A stepper rotor has two toothed iron cups, each 8.5 mm long, on either side of a ring magnet of 35.5 x 18.2 mm, and this is the sheet that both are stacked from, 16 to a cup; a seventeenth, pierced through where this one has its pegs, ends each cup against the magnet. On the motor axis, it fits a 17.92 mm shaft with one flat 8.46 mm from the centre, to which it is bonded, and it runs in a 38.16 mm stator bore with 0.08 mm of air and 50 teeth for a 1.8° step. The front cup is the same stack turned over against the same flat, yet its teeth must stand half a pitch on from the rear cup's; the rotor gives up to 0.9 N m, and 320,000 sheets a year are needed.

One sheet for both cups means one die, so the half-pitch offset has to come from the sheet itself. With 50 teeth the pitch is 7.2°. I set the tooth pattern a quarter pitch, 1.8°, off the flat's centre line. Turned over, it stands 1.8° off the other way, and the two cups end up 3.6° apart with no angle to set. The room for adhesive does let each cup turn about 0.8° either way on the flat, so both must be held turned the same way against it, seen from one end of the shaft, until they are bonded. Turned opposite ways, they would be 1.6° out.

The material is 0.5 mm M400-50A, blanked in a progressive die. Round gaps of 1.6 mm leave teeth about 0.9 mm wide as blanked and 0.83 mm once ground. The outside is ground to 38 mm after the cups are bonded on, because a gap of 0.08 mm will not forgive stacking errors. A sheet blanked at 38 mm would leave nothing to grind, and whatever came off it would widen that gap. So the die blanks it at 38.2 mm, 0.1 mm over all round: a cup can sit 0.04 mm off the axis in its adhesive, which leaves 0.06 mm for errors in the stack. The pierced seventeenth sheet is ground along with these, and I ask its designer for the same 38.2 mm.

The bore is 18 mm with its flat at 8.5, which leaves 0.04 mm all round for the adhesive. Four half-sheared pegs, 2 mm across and 13.5 mm from the axis, hold a cup together until then. They lie midway between bore and teeth.

The model, in CadQuery:

```python
"""Rotor lamination."""

import math
import cadquery as cq

SHEET = 0.5
ROTOR_TEETH = 50
TOOTH_ANGLE = 360 / ROTOR_TEETH
ROTOR_D = 38  # as ground
STOCK = 0.1  # all round, ground off once the cups are bonded on
NOTCH_D = 1.6  # round gap between two teeth
ROTOR_NOTCH_R = 18.8
LOCK_D, LOCK_H, LOCK_PRESS = 2, 0.25, 0.02  # half-sheared interlocks
ROTOR_LOCK_R = 13.5
CUP_BORE, CUP_FLAT = 18, 8.5

flat_half = math.sqrt((CUP_BORE / 2) ** 2 - CUP_FLAT**2)

sheet = (
    cq.Workplane("XY")
    .circle(ROTOR_D / 2 + STOCK)
    .extrude(SHEET)
    .polarArray(ROTOR_NOTCH_R, TOOTH_ANGLE * 0.25, 360, ROTOR_TEETH)
    .circle(NOTCH_D / 2)
    .cutThruAll()
)

# D-shaped bore for the cups
bore = (
    cq.Workplane("XY")
    .moveTo(CUP_FLAT, -flat_half)
    .lineTo(CUP_FLAT, flat_half)
    .threePointArc((-CUP_BORE / 2, 0), (CUP_FLAT, -flat_half))
    .close()
    .extrude(SHEET)
)

# interlocks: a recess below, a boss above
recesses = (
    cq.Workplane("XY")
    .polarArray(ROTOR_LOCK_R, 45, 360, 4)
    .circle(LOCK_D / 2)
    .extrude(LOCK_H)
)
bosses = (
    cq.Workplane("XY", origin=(0, 0, SHEET))
    .polarArray(ROTOR_LOCK_R, 45, 360, 4)
    .circle((LOCK_D + LOCK_PRESS) / 2)
    .extrude(LOCK_H)
)

result = sheet.cut(bore).cut(recesses).union(bosses)
```
